Make one bracket that holds a rising tow pin's guide, motor, springs and switches, to be lowered into the vehicle as a unit. 400 a year.

Origin: pin axis, z from the ground, -y towards the vehicle's end.

It rests on two tabs at z 374, outside x ±75 and ending at y -46, with M6 threads at (±92, -30) and (±92, 10). The pin's guide has a 52 mm body and a 102 mm flange at z 378, with M5 holes on a 62 mm square. A 114 mm seal lies round the flange. The motor's face is at y -56, its shaft at z 208, with a 32 mm pilot and M6 threads on a 64 mm square.

A block below carries 5 mm guide screws at x ±50, z 161, and travels from 1 down to 66 up. M8 × 1 switches: x 63, z 157 and 225. Two springs hang from M5 anchors at (±59, -28), 108 N together. The pin, when up, is pulled along y with 700 N at z 449.

Guide and motor need two faces at a right angle, so one bend in a 4 mm S235 sheet makes the bracket. The top plate is 210 wide and reaches 57 mm behind the pin, as far as the seal.

The pull acts 71 mm above the plate and gives 50 N m. Half goes to each side through a section of about 108 × 4 mm, where it makes some 43 MPa of shear.

The wall goes down to z 144 and has two upright slots, 74 × 6 mm. They let the guide screws travel and keep the block from turning, with 2 mm left beyond the 66 of rise. Below z 300 the wall narrows to 148 mm.

Switches and spring anchors screw into threads in the sheet. The guide's M5 screws get pressed-in nuts, which hold better than four millimetres of thread. The bracket is laser-cut, folded and zinc plated.

The part in build123d (millimetres):

```python
"""Pin frame."""

from build123d import *

FRAME_T = 4
BLOCK_T = 12
CLEAR = {3: 3.4, 4: 4.5, 5: 5.5, 6: 6.6, 8: 9, 10: 11, 12: 13.5}
CLINCH = {4: 5.4, 5: 6.4, 6: 8.7}  # holes for self-clinching nuts
TAB_X = 75
PIN_STROKE = 60
FLANGE_HOLES = 62
PIN_FRAME_Z, PIN_FRAME_W, PIN_WALL_Y, PIN_WALL_Z = 378, 210, -56, 144
PIN_FRAME_SCREWS = [(x, y) for x in (-92, 92) for y in (-30, 10)]
GUIDE_D = 52
WELL_SEAL_D = 114
BLOCK_Z = 155
OVERRUN = 6
SLOT_X = 50
SLOT_W = 6
SHOULDER_D = 5
LIMIT_X = 63
ANCHOR_X = 59
ANCHOR_Y = -28
SLOT_Z = BLOCK_Z + BLOCK_T / 2
LIMITS = [(LIMIT_X, BLOCK_Z + 2), (LIMIT_X, BLOCK_Z + BLOCK_T + PIN_STROKE - 2)]  # each switch trips 2 before the end of the stroke
CRANK_R = (PIN_STROKE + OVERRUN) / 2
FOLLOWER_D = 16
CRANK_Z = BLOCK_Z + BLOCK_T + FOLLOWER_D / 2 + CRANK_R
PIN_MOTOR_HOLES = (64, 64)
PIN_MOTOR_PILOT = 32
X, Y, Z = Vector(1, 0, 0), Vector(0, 1, 0), Vector(0, 0, 1)


def grid(size, at=(0, 0)):
    return [(at[0] + i * size[0] / 2, at[1] + j * size[1] / 2) for i in (-1, 1) for j in (-1, 1)]


def pair(span, at=(0, 0), along=X):
    return [(at[0] + s * along.X * span / 2, at[1] + s * along.Y * span / 2) for s in (-1, 1)]


def nearest(corners, *spots):
    return [corners.sort_by_distance(Vector(spot))[0] for spot in spots]


def bent_section(t, r, *line):
    """The section of a bent sheet with inner radius r; the metal lies to the left of the line."""
    line = [Vector(p) for p in line]
    lefts = [Z.cross(b - a).normalized() for a, b in zip(line, line[1:])]
    sides = list(zip([lefts[0], *lefts], [*lefts, lefts[-1]]))
    other = [p + (m + n) * (t / (1 + m.dot(n))) for p, (m, n) in zip(line, sides)]
    with BuildSketch() as section:
        with BuildLine():
            Polyline(*line, *reversed(other), close=True)
        make_face()
        for p, q, (m, n) in list(zip(line, other, sides))[1:-1]:
            outer, inner = (p, q) if m.cross(n).Z > 0 else (q, p)
            fillet(nearest(section.vertices(), outer), r + t)
            fillet(nearest(section.vertices(), inner), r)
    return section.sketch


slot = 1 + PIN_STROKE + OVERRUN + 2 + SHOULDER_D  # the shoulder screws only keep the block from turning
with BuildPart() as frame:
    extrude(Plane.YZ * bent_section(FRAME_T, FRAME_T, (WELL_SEAL_D / 2, PIN_FRAME_Z), (PIN_WALL_Y, PIN_FRAME_Z), (PIN_WALL_Y, PIN_WALL_Z)), PIN_FRAME_W / 2, both=True)
    with BuildSketch(Plane.XZ.offset(-PIN_WALL_Y)):
        for s in (-1, 1):  # the wall narrows from z 345 down to z 300
            Polygon(*[(s * x, z) for x, z in ((PIN_FRAME_W / 2, 345), (TAB_X - 1, 300), (TAB_X - 1, PIN_WALL_Z), (PIN_FRAME_W / 2, PIN_WALL_Z))][::s], align=None)
        with Locations(*pair(2 * SLOT_X, (0, SLOT_Z - 1 - SHOULDER_D / 2 + slot / 2))):
            SlotOverall(slot, SLOT_W, rotation=90)
        for d, spots in ((PIN_MOTOR_PILOT + 0.2, [(0, CRANK_Z)]), (CLEAR[6], grid(PIN_MOTOR_HOLES, (0, CRANK_Z))), (8, LIMITS)):
            with Locations(*spots):
                Circle(d / 2)
    extrude(amount=FRAME_T, dir=Y, mode=Mode.SUBTRACT)
    for d, spots in ((GUIDE_D + 0.6, [(0, 0)]), (CLINCH[5], grid((FLANGE_HOLES, FLANGE_HOLES))), (5, pair(2 * ANCHOR_X, (0, ANCHOR_Y))), (CLEAR[6], PIN_FRAME_SCREWS)):
        with Locations(*[(x, y, PIN_FRAME_Z) for x, y in spots]):
            Hole(d / 2, FRAME_T)

result = frame.part
```
